Turning a 20 mm shaft across a breaker carriage through 90° must move the carriage 100 mm, by a crank at each end whose pin works in a fixed upright slot 16.3 mm wide. Seen from the shaft's axis, the pin goes from 20° past upright toward the front, when connected, to 20° above level toward the rear. Measured outward from the carriage's side plate, the shaft ends at 10.3 mm, a rail begins at 16 mm and is forked for the pin, a shutter lever rides on the right-hand pin at 33 to 36 mm, and the slotted bracket that takes the thrust lies at 36.4 to 41.4 mm; on the left, the strap of a cable tie crosses the side plate's outer face 78 mm from the shaft's axis, within the crank's swing; a fault pushes the breaker out with an estimated 1.8 kN, half on each crank, and 2000 cranks are wanted a year.

The stroke sets the arm: 100/(cos 20° + sin 20°) = 78 mm between shaft and pin. The slot sets the pin at 16 mm.

Arm and pin are one investment casting in steel. Cut from solid, most of a 43 mm thick block would become chips, and a separate pin would put a joint where the bending is greatest. Only the bore is drilled, at 20.2 mm, and the crank is then welded to the shaft.

The pin is loaded in the bracket, 28.6 mm from the arm's face: 900 × 28.6/402 = 64 MPa at its root, which has a 1 mm fillet. It ends about 2 mm beyond the bracket, so the slot bears over its full thickness.

The arm is 10 mm thick at the hub and 8 mm from there to the pin, and its outer face lies 5.7 mm from the rail. It tapers from 34 mm at the shaft to 24 mm at the pin, as the bending moment falls. Because it is symmetrical about its centreline, one pattern serves both sides.

The left arm swings over the cable tie, whose strap is about 1 mm thick. The hub lies 0.3 mm off the side plate, and an arm flush with it would strike the strap at each racking. So the arm's inner face is set back 2 mm from 18 mm outward of the shaft's axis, where the 36 mm hub ends, and passes 1.3 mm clear of the strap. The 8 mm that remain there carry the pin's twist at about 70 MPa.

The part in FreeCAD (millimetres):

```python
"""Racking crank. Arm and pin in one; the shaft's axis is z.

z = 0 is the hub's inner face, 0.3 mm outward from the carriage's side plate.
"""

import math

import FreeCAD as App
import Part
from FreeCAD import Vector

RAIL_X = 220
RAIL_T = 12
MIDDLE_X = RAIL_X + RAIL_T + 0.2
MIDDLE_T = 8
BRACKET_X = MIDDLE_X + MIDDLE_T + 0.2
BRACKET_T = 5
CARRIAGE_X = 200
SIDE_T = 4
RACK_SHAFT_D = 20
CRANK_R = 78
CRANK_PIN_D = 16
ARM_T = 10
SETBACK = 2  # of the arm's inner face beyond the hub, to clear the cable tie
ORIGIN = Vector(0, 0, 0)


def leave_disc(d, centre, start, end):
    """Where the line from start, inside the disc, to end crosses its rim."""
    along = (end - start).normalize()
    offset = start - centre
    b = offset.dot(along)
    return start + along * (math.sqrt(b * b + (d / 2) ** 2 - offset.dot(offset)) - b)


def blend_root(part, radius, z):
    """A fillet where a cast pin rises from its face."""
    root = [
        edge
        for edge in part.Edges
        if isinstance(edge.Curve, Part.Circle)
        and abs(edge.Curve.Radius - radius) < 0.01
        and abs(edge.Curve.Center.z - z) < 0.01
    ]
    return part.makeFillet(1, root)


# Arm: two round ends joined by tapering sides
pin_centre = Vector(CRANK_R, 0, 0)
side_start = Vector(0, 17, 0)
side_end = Vector(CRANK_R, 12, 0)
a = leave_disc(36, ORIGIN, side_start, side_end)
b = leave_disc(26, pin_centre, side_end, side_start)
a_low = Vector(a.x, -a.y, 0)
b_low = Vector(b.x, -b.y, 0)

outline = Part.Wire([
    Part.Arc(a, Vector(-18, 0, 0), a_low).toShape(),
    Part.LineSegment(a_low, b_low).toShape(),
    Part.Arc(b_low, Vector(CRANK_R + 13, 0, 0), b).toShape(),
    Part.LineSegment(b, a).toShape(),
])
arm = Part.Face(outline).extrude(Vector(0, 0, ARM_T))
arm = arm.cut(Part.makeCylinder((RACK_SHAFT_D + 0.2) / 2, ARM_T + 2, Vector(0, 0, -1)))

pin = Part.makeCylinder(
    CRANK_PIN_D / 2, BRACKET_X + BRACKET_T + 1.6 - CARRIAGE_X - SIDE_T, pin_centre
)
tie_space = Part.makeBox(CRANK_R, 36, SETBACK + 1, Vector(18, -18, -1))
part = arm.fuse(pin).cut(tie_space).removeSplitter()

result = blend_root(part, CRANK_PIN_D / 2, ARM_T)
Part.show(result)
```
